To keep a drone's 0.8 mm ASA stabiliser skins from rippling, one stiffener runs inside each of the two skins, 85 mm behind the leading edge, over eight ribs 4 mm thick at 180, 540, 665 and 998 mm on each side of the middle. A spar starts 25 mm behind its centreline, and it may stand at most 18 mm high to leave a cable's way in the middle; the skin hands it about 0.8 kPa from a strip 70 mm wide. We need 120 a year, and 25 more stiffeners in each aircraft can share its section.

The same section serves 27 stiffeners in every aircraft, so a profile die pays, and each piece is only sawn to length. ASA matches the skin: they bond well and grow alike in the sun.

The section is a top hat, 30 mm wide and 14 high, with walls of 0.5 to 0.65 mm. Bonded down, it forms a closed box with the skin and resists twisting, which a plain angle wouldn't. Two flanges of about 6 mm give it two glue lines. The sloping sides narrow it to 8 mm at the crown, so it drops into open notches in the ribs.

Between ribs 360 mm apart the load is 0.056 N/mm. That gives about 900 N mm over some 95 mm³, or 9.5 MPa, even without help from the skin. At 2,000 mm the piece ends flush with the outer faces of the last ribs.

CAD program (build123d, mm):

```python
"""Stab stringer."""

from build123d import *

RIB_T = 4
HAT_WIDE = 30
HAT_BASE = 18
HAT_CROWN = 8
HAT_HIGH = 14
HAT_T = 0.5
STAB_RIB_Y = (180, 540, 665, 998)


def outline(points, mode=Mode.ADD):
    add(facing_up(Wire.make_polygon(points)), mode=mode)


def facing_up(wire):
    face = Face(wire)
    return face if face.normal_at().Z > 0 else -face


def hat_side(grow):
    """One half of a stringer's back, from its edge to its crown."""
    return [(HAT_WIDE / 2 + grow, HAT_T + grow), (HAT_BASE / 2 + grow, HAT_T + grow), (HAT_CROWN / 2 + grow, HAT_HIGH + grow)]


def both_ways(half):
    return half + [(-x, z) for x, z in reversed(half)]


HAT_SECTION = both_ways([(HAT_WIDE / 2, 0), *hat_side(0)]) + both_ways([(HAT_T - HAT_BASE / 2, 0), (HAT_T - HAT_CROWN / 2, HAT_HIGH - HAT_T)])
STAB_RIBS_END = STAB_RIB_Y[-1] + RIB_T / 2
long = 2 * STAB_RIBS_END

with BuildPart() as bar:
    with BuildSketch(Plane.XZ):
        outline(HAT_SECTION)
    extrude(amount=long / 2, both=True)

result = bar.part
```
